A patrol robot's camera head needs an outdoor cover for its roof, sides and back. Take the pan axis and the seam with the floor tray as datum. The front edge meets a face frame 174 mm ahead, whose outline is 179 mm to each side at the seam, 163 mm at a height of 93 mm and 151 mm at its top, 101 mm up. Behind it the roof rises to 116 mm, where it is 128 mm to each side. The floor tray ends 187 mm behind the axis. Inside floor and face runs a lip 4.4 mm within the outline, with 2 mm foam tape to be squeezed to 1.4 mm. Night cameras with 50 mm heads and 22 mm barrels look out to each side, 124 mm behind the axis, and to the rear, all 49 mm up; a light bar stands on the roof, 10 mm behind the axis, with M5 screws 226 mm apart and a 12 mm stem midway. Four brackets, bonded inside the side walls 60 mm before and behind the axis, hold the hood down. 100 a year.

The tape fixes the wall: 4.4 mm less 1.4 mm leaves 3 mm. At 100 a year, ABS drawn over a vacuum-forming tool and painted is the cheap way to a seamless roof.

The given outline makes the sides lean in by about 10°, and the back leans by 3°, so the hood lifts off its tool. The tool also has a front end, which is trimmed off, leaving an open edge toward the face. Edges have a 10 mm radius, so the sheet does not thin sharply there. Front and rear of the roof fall by 16° to shed rain.

Sides and back stay flat round the cameras, so that their 50 mm heads seat fully over 22.5 mm holes. The roof is level under the light bar, with two 5.5 mm holes and one of 12.6 mm. Gaps of 0.4 mm at floor and face keep painted edges from rubbing, while the tape behind them seals.

The part in build123d (millimetres):

```python
"""Head hood. The pan axis is x = y = 0 and the front is -y; z counts from the ground, with the seam at 950."""

import math
from functools import cache
from build123d import *

WALL = 3
HEAD_Y, HEAD_Z, HEAD_SEAM_Z, HEAD_TOP, HEAD_EDGE_R = 188, 925, 950, 1066, 10
HEAD_SECTION = ((163, HEAD_Z), (180, 944), (163, 1043), (128, HEAD_TOP))  # half width at each height
HEAD_BROW_Z, HEAD_BROW_SLOPE = 1047, 16
FACE_T = 14
SEAM = 0.4
PORT_Y = 124
PORT_Z = 999
BAR_Y = 10
BAR_FOOT_X = 113
CLEAR = {3: 3.4, 4: 4.5, 5: 5.5, 6: 6.6, 8: 9}  # ISO 273 medium
PANEL_PLAY = 0.3  # all round the light bar's stem
CUT = Mode.SUBTRACT


def discs(points, d, plane=0):
    """Circles on a plane, or at a height."""
    with BuildSketch(plane if isinstance(plane, Plane) else Plane.XY.offset(plane)) as sketch:
        with Locations(*points):
            Circle(d / 2)
    return sketch.sketch


def disc(d, plane=0):
    return discs([(0, 0)], d, plane)


def facet(origin, heading, rise):
    """A plane whose normal points to a compass heading (0 is +x) and rises by an angle; its y runs uphill."""
    turn = Rot(0, 0, heading + 90) * Rot(90 - rise, 0, 0)
    return Plane(Pos(*origin) * turn)


def uphill(plane, along, z):
    """The same plane, with its origin moved sideways and to the height z."""
    return Plane(plane.origin + plane.x_dir * along + plane.y_dir * ((z - plane.origin.Z) / plane.y_dir.Z), plane.x_dir, plane.z_dir)


def head_back():
    return facet((0, HEAD_Y, HEAD_Z), 90, 3)


def port_faces():
    """Seats of the night cameras in the hood: both sides, and the back"""
    (x0, z0), (x1, z1) = HEAD_SECTION[1:3]
    lean = math.degrees(math.atan2(x0 - x1, z1 - z0))
    return [uphill(facet((s * x0, PORT_Y, z0), 90 - 90 * s, lean), 0, PORT_Z) for s in (1, -1)] + [uphill(head_back(), 0, PORT_Z)]


def head_section(inset):
    with BuildSketch(Plane.XZ) as sketch:
        Polygon(*HEAD_SECTION, *[(-x, z) for x, z in HEAD_SECTION[::-1]], align=None)
        offset(amount=-inset, kind=Kind.INTERSECTION)
    return sketch.sketch


@cache
def head_body(inset=0):
    with BuildPart() as body:
        extrude(head_section(HEAD_EDGE_R), HEAD_Y - HEAD_EDGE_R, both=True)
        for sy in (-1, 1):
            split(bisect_by=facet((0, sy * HEAD_Y, HEAD_BROW_Z), 90 * sy, 90 - HEAD_BROW_SLOPE).offset(-HEAD_EDGE_R), keep=Keep.BOTTOM)
        split(bisect_by=head_back().offset(-HEAD_EDGE_R), keep=Keep.BOTTOM)
        offset(amount=HEAD_EDGE_R - inset, kind=Kind.ARC)
    return body.part


@cache
def head_skin():
    """The head's shell behind the face."""
    with BuildPart() as skin:
        add(head_body())
        add(head_body(WALL), mode=CUT)
        split(bisect_by=Plane.XZ.offset(HEAD_Y - FACE_T - SEAM), keep=Keep.BOTTOM)
    return skin.part


def hood_holes():
    roof = [((x, BAR_Y), CLEAR[5]) for x in (-BAR_FOOT_X, BAR_FOOT_X)] + [((0, BAR_Y), 12 + 2 * PANEL_PLAY)]
    return [(plane, 22.5) for plane in port_faces()] + [(Plane((*at, HEAD_TOP)), d) for at, d in roof]


with BuildPart() as hood:
    add(head_skin())
    split(bisect_by=Plane.XY.offset(HEAD_SEAM_Z + SEAM))
    for plane, d in hood_holes():
        extrude(disc(d, plane), 2 * WALL, both=True, mode=CUT)

result = hood.part
```
